Two legs of a household ironing board end in bare-cut steel tube, 19 mm outside and about 19.15 mm after powder coating. Each needs a foot that protects hard floors and does not come off when the board is dragged or folded.

The legs do not stand upright. They lean 27.5° at the board's highest setting and about 44° at its lowest, and splay sideways by 3.5°. The foot should roll smoothly from one lean to the other.

It normally carries 75 N, and up to 150 N on an uneven floor. From the tube's end upward there is 24 mm of free leg before a welded cross tube. Fitting is by hand, with no glue or screw. Floors may be damp. Quantity: 200,000 a year.

Low-density polyethylene is soft enough for floors, does not mind damp, and stretches over the tube by hand. At this quantity it is injection moulded.

The cap is a plain round cup, 19 mm deep, which fits below the cross tube. Its wall is 1.8 mm and its floor 3 mm, thicker because the tube's sawn end presses on it. The outer bottom edge has a 4 mm radius. The leg always leans, so it stands on this curve and rolls round it as the height changes.

Bore and outside widen upward by 1° so that the part leaves the mould, and a tapered bore alone would grip poorly. Two low rings inside, 5 and 11 mm above the tube's end, therefore measure 18.7 mm across and squeeze the coated tube by a few tenths. They are round in section and low enough to strip off the core without a moving tool.

CAD program (FreeCAD, mm):

```python
"""Leg cap."""

from math import radians, tan
import FreeCAD as App
import Part
from FreeCAD import Vector

TUBE = 19
CAP_WALL, CAP_DEPTH, CAP_R, CAP_DRAFT = 1.8, 19, 4, 1
CAP_FLOOR, CAP_RINGS, RING_R, CAP_GRIP = 3, (5, 11), 0.8, 0.3  # two rings grip the tube, so much under its bare diameter


def tand(angle):
    return tan(radians(angle))


tube = TUBE

bore, outside, slope = tube / 2, tube / 2 + CAP_WALL, tand(CAP_DRAFT)
cap = Part.makeCone(outside - CAP_FLOOR * slope, outside + CAP_DEPTH * slope,
                    CAP_FLOOR + CAP_DEPTH, Vector(0, 0, -CAP_FLOOR))
cap = cap.makeFillet(CAP_R, [e for e in cap.Edges if e.BoundBox.ZMax < 0])
cap = cap.cut(Part.makeCone(bore, bore + CAP_DEPTH * slope, CAP_DEPTH))
rings = [Part.makeTorus(bore - CAP_GRIP / 2 + RING_R, RING_R, Vector(0, 0, z)) for z in CAP_RINGS]

result = cap.multiFuse(rings).removeSplitter()
Part.show(result)
```
